Two lengths of a robot's overhead rail, stainless tube 60.3 x 3 mm, must be lined up from inside across a 2 mm gap, with one tube free to slide 1 mm each way as the temperature changes. Measured from the gap's middle, the tubes have holes in their crown at 16 and 46 mm each side: 6.6 mm for M6 screws in the fixed tube, and 10 mm in the sliding one for M6 screws with a shoulder 8 mm in diameter and 5 mm long. The bore is nominally 54.3 mm but may be as tight as 53.25, and a weld bead runs along its crown; a 35 kg train over the joint bends it with about 75 N m, and 60 are needed a year.

The part must enter the tightest tube and still sit centred in a loose one. I turn it from thick aluminium tube to 53 mm, 120 long, half in each chucking, and chamfer the ends by 1 mm so that it starts easily.

A flat 18 mm wide is milled along the top. The crown screws pull its two edges against the bore, so the part centres itself whatever the tube's size, and the weld bead lies free above the flat. The shoulder screws seat on the same flat, and the narrower it is, the higher it lies in the bore. In the tightest tube, whose wall is 3.3 mm, the crown would stand 5.25 mm above a flat 20 mm wide, and the heads on their 5 mm shoulders would clamp it. Above the 18 mm flat it stands 4.87 mm, which leaves 0.13 mm under the heads, so the second tube is free to slide whatever its size. The price is more play in other tubes: the second tube can lift by 0.5 mm if it is nominal, and by 0.8 mm if it is the loosest. A wheel on it presses it down on the flat's edges, which line it up.

The 30 mm bore saves weight and still leaves 9.9 mm of wall under the flat for the four M6 threads. At a threaded hole 75 N m gives about 6 MPa, so aluminium is ample.

The part in build123d (millimetres):

```python
"""Splice. Lines up two lengths of rail from inside: it is screwed fast in one, and slides in the other. z runs along the rail from the gap's middle, and y up to the crown."""

import math
from build123d import *

RAIL_GAP = 2
PLUG_D, PLUG_FLAT, PLUG_BORE, PLUG_L, PLUG_SCREW_Z = 53, 18, 30, 60, (15, 45)  # enters the tightest tube that EN ISO 1127 allows, 53.25; a wider flat would lie too low for its crown to slide under the shoulder screws' heads
PLUG_TOP = math.sqrt(PLUG_D**2 - PLUG_FLAT**2) / 2
LEAD_IN = 0.5
UP = (0, 0, 1)
REAR = (0, 1, 0)
SIDES, CUT = (-1, 1), Mode.SUBTRACT


def spot(x, y, z, way=UP, across=None):
    """A place whose z axis points along way."""
    return Plane((x, y, z), x_dir=across, z_dir=way).location


def drum(d, z0, z1, mode=Mode.ADD):
    with Locations((0, 0, (z0 + z1) / 2)):
        Cylinder(d / 2, abs(z1 - z0), mode=mode)


def block(x0, x1, y0, y1, z0, z1, mode=Mode.ADD):
    with Locations(((x0 + x1) / 2, (y0 + y1) / 2, (z0 + z1) / 2)):
        Box(abs(x1 - x0), abs(y1 - y0), abs(z1 - z0), mode=mode)


def hole(d, depth):
    drum(d, -depth, 0, CUT)


def lead_in(part, *rings, size=LEAD_IN):
    """Chamfers the circles (diameter, z) round the z axis."""
    circles = part.edges().filter_by(GeomType.CIRCLE)
    chamfer([e for e in circles for d, z in rings if abs(2 * e.radius - d) + (e.arc_center - Vector(0, 0, z)).length < 1e-4], size)


def rail_plug(z0, screws):
    """Screws in the rail's crown draw both edges of its flat against the bore, which centres it whatever the tube's size; the tube's weld bead lies over the flat."""
    drum(PLUG_D, z0, PLUG_L)
    drum(PLUG_BORE, z0, PLUG_L, CUT)
    with Locations(*[spot(0, PLUG_TOP, z, REAR) for z in screws]):
        hole(6, PLUG_D / 2)


with BuildPart() as splice:
    rail_plug(-PLUG_L, [s * (z + RAIL_GAP / 2) for s in SIDES for z in PLUG_SCREW_Z])
    lead_in(splice, *[(PLUG_D, s * PLUG_L) for s in SIDES], size=1)
    block(-PLUG_D, PLUG_D, PLUG_TOP, PLUG_D, -PLUG_L, PLUG_L, CUT)

result = splice.part
```
